**Job:** close the top of a lantern's wire frame, and serve as both hinge pin and latch keeper for its lid.

**Interfaces,** with angles from the hinge and radii from the lantern's axis:
- Legs at 30° and 150° on both sides hook over the part at radius 64 mm; the hooks' bore is 3.8 mm.
- Bail ears at 90° on both sides: two 3.4 mm wires each, 7.2 mm between centres, touching from below.
- Hinge strap at 0°: 24 mm wide, bore 4.1 mm, axis straight and 66 mm out. It turns through 123°.
- Latch at 180°: hooks under the part from outside, at radius 64 mm.
- A 116 mm glass globe lifts out through the middle.

**Load:** 13 N upward at hinge and latch alike, from a spring in the lid and from jolts.

**Environment:** rain and warm exhaust.

**Quantity:** 50,000 a year.

Hooks and hinge bore both call for a round section of 3.8 mm, so this is a ring of S235 wire, the strap turning on it with 0.3 mm of diametral play.

A strap can't turn on a curve. The ring therefore follows a 64 mm radius for most of its way, then leaves it along tangents at the two legs beside the hinge and runs straight across at 66 mm. About 24.7 mm is truly straight, just enough for the 24 mm strap. The globe has 4 mm of room all round.

Legs stand 64 mm apart on either side of the latch. Taken as a simple beam, that span sees 13 × 64 / 4 / 5.39 = 39 MPa, well within mild steel.

The wire is rolled, cut and butt welded. The joint lies under one of the legs' hooks, so its collar is dressed flush to let the hook close round it. Tinning follows once the frame is welded.

CAD program (CadQuery, mm):

```python
"""Top ring. The origin is on the lantern's axis at floor level, Z up; angles run from +X, which puts the hinge at 270 degrees."""

from math import cos, radians, sin, tan
import cadquery as cq


def polar(r, angle):
    return r * cos(radians(angle)), r * sin(radians(angle))


WIRE = 3.8
SEAM_GAP = 0.1  # degrees between the ring's ends before they are welded, or 0.11 mm
BUTT_L = 2
TOP_R, TOP_Z, HINGE_Y, TOP_BUTT = 64, 161.4, -66, 300
HINGE_X = 2 * (TOP_R + HINGE_Y * cos(radians(30)))
HINGE_BEND = 5
REACH = HINGE_BEND * tan(radians(15))  # from a hinge corner to the ends of its bend
BEND_X, BEND_Y = HINGE_X + REACH * cos(radians(30)), HINGE_Y + REACH * sin(radians(30))

# Straights through the corners, joined by arcs.
path = (
    cq.Workplane("XY", origin=(0, 0, TOP_Z))
    .moveTo(*polar(TOP_R, TOP_BUTT))
    .threePointArc((0, TOP_R), polar(TOP_R, 240))
    .lineTo(-BEND_X, BEND_Y)
    .tangentArcPoint((-HINGE_X + REACH, HINGE_Y), relative=False)
    .lineTo(HINGE_X - REACH, HINGE_Y)
    .tangentArcPoint((BEND_X, BEND_Y), relative=False)
    .lineTo(*polar(TOP_R, TOP_BUTT - SEAM_GAP))
    .wire()
)

# across the wire, where its ends meet
butt = cq.Plane(
    origin=(*polar(TOP_R, TOP_BUTT), TOP_Z),
    xDir=(0, 0, 1),
    normal=(*polar(1, TOP_BUTT + 90), 0),
)

ring = cq.Workplane(butt).circle(WIRE / 2).sweep(path)

# Closes the ring.
butt_weld = cq.Workplane(butt).circle((WIRE - 0.1) / 2).extrude(BUTT_L / 2, both=True)

result = ring.union(butt_weld)
```
